- Purpose: holds a small geared stepper with its shaft level, 38 mm above an optical bench, and gives its rotor an end stop.
- Datum: the shaft's axis and the motor's mounting face.
- Motor: 40 g, 28 mm body reaching 19 mm behind the face, centred 8 mm to one side of the shaft. Its two M3 ears are 35 mm apart, one above the other, on the body's centre line. A 9 mm boss stands 1.5 mm out of the face.
- The rotor starts 5 mm in front of the face. It needs a 3 mm pin, 24.5 mm straight below the shaft.
- Allow 0.1 N m when the rotor runs against the pin.
- One of the two is shifted up to 2 mm either way along the shaft during alignment; the bench is tapped M3 to suit.
- 2,000 a year.

An angle bent from 3 mm steel does this in one piece. At 0.1 N m the pin sees 0.1 / 0.0245 = 4 N, which 3 mm sheet holds easily, and the thickness is enough for threads and for a pressed pin.

The upright is 30 mm wide and reaches 23 mm above the shaft, past the upper ear. It has a 9.5 mm hole for the boss, two M3 threads for the ears and a 2.98 mm seat for the pin. Its front lies 2 mm behind the rotor.

The foot runs back under the motor to 31 mm behind the mounting face. Its two screws sit at 24 mm, beyond the motor's end, so a driver reaches them from above. They pass through slots 7.6 x 3.6 mm, which give the 2 mm of shift each way. The threads are drilled and tapped and the pin's seat is reamed, in a jig after cutting. Black paint keeps reflections down; the threads and the seat are plugged while it goes on, as a coat of 0.05 mm would narrow the seat by 0.1 mm, five times its press.

CAD program (build123d, mm):

```python
"""Stepper stand. About the stepper's shaft, with x upward. Its slots let it be shifted along the shaft."""

from build123d import *

UP = (Align.CENTER, Align.CENTER, Align.MIN)
CUT = Mode.SUBTRACT
PRESS = 0.02
RIM_Z = 50
CHASSIS_T = 3
DECK = RIM_Z + CHASSIS_T
BEAM_Z = 99
BENCH_T = 8
BENCH_Z = DECK + BENCH_T
BEAM_H = BEAM_Z - BENCH_Z
EARS = [(-17.5, -8), (17.5, -8)]
STAND_T, STAND_W, STAND_FOOT, STAND_SLOT, STAND_HOLES = 3, 28, 31, (7.6, 3.6), [(-16, -24), (0, -24)]
STOP_R = 24.5
STOP_D = 3


def rod(d, z0, z1, at=((0, 0),), mode=Mode.ADD):
    with Locations(*at), Locations((0, 0, z0)):
        Cylinder(d / 2, z1 - z0, align=UP, mode=mode)


def bore(d, z0, z1, at=((0, 0),)):
    rod(d, z0, z1, at, CUT)


def bent(plane, points, t, width, r=None):
    """A strip of sheet along its middle line, with an inside radius of one thickness."""
    with BuildPart() as strip:
        with BuildSketch(plane):
            with BuildLine():
                FilletPolyline(*points, radius=(r or t) + t / 2)
            trace(line_width=t)
        extrude(amount=width / 2, both=True)
    return strip.part


floor, middle = STAND_T / 2 - BEAM_H, EARS[0][1]
with BuildPart() as stand:
    add(bent(Plane.XZ.offset(-middle - 1), [(23, STAND_T / 2), (floor, STAND_T / 2), (floor, -STAND_FOOT)], STAND_T, STAND_W + 2))
    bore(9.5, 0, STAND_T)
    bore(3, 0, STAND_T, EARS)
    bore(STOP_D - PRESS, 0, STAND_T, [(-STOP_R, 0)])
    with BuildSketch(Plane.YZ.offset(-BEAM_H)), Locations(*STAND_HOLES):
        SlotOverall(*STAND_SLOT, rotation=90)
    extrude(amount=STAND_T, mode=CUT)

result = stand.part
```
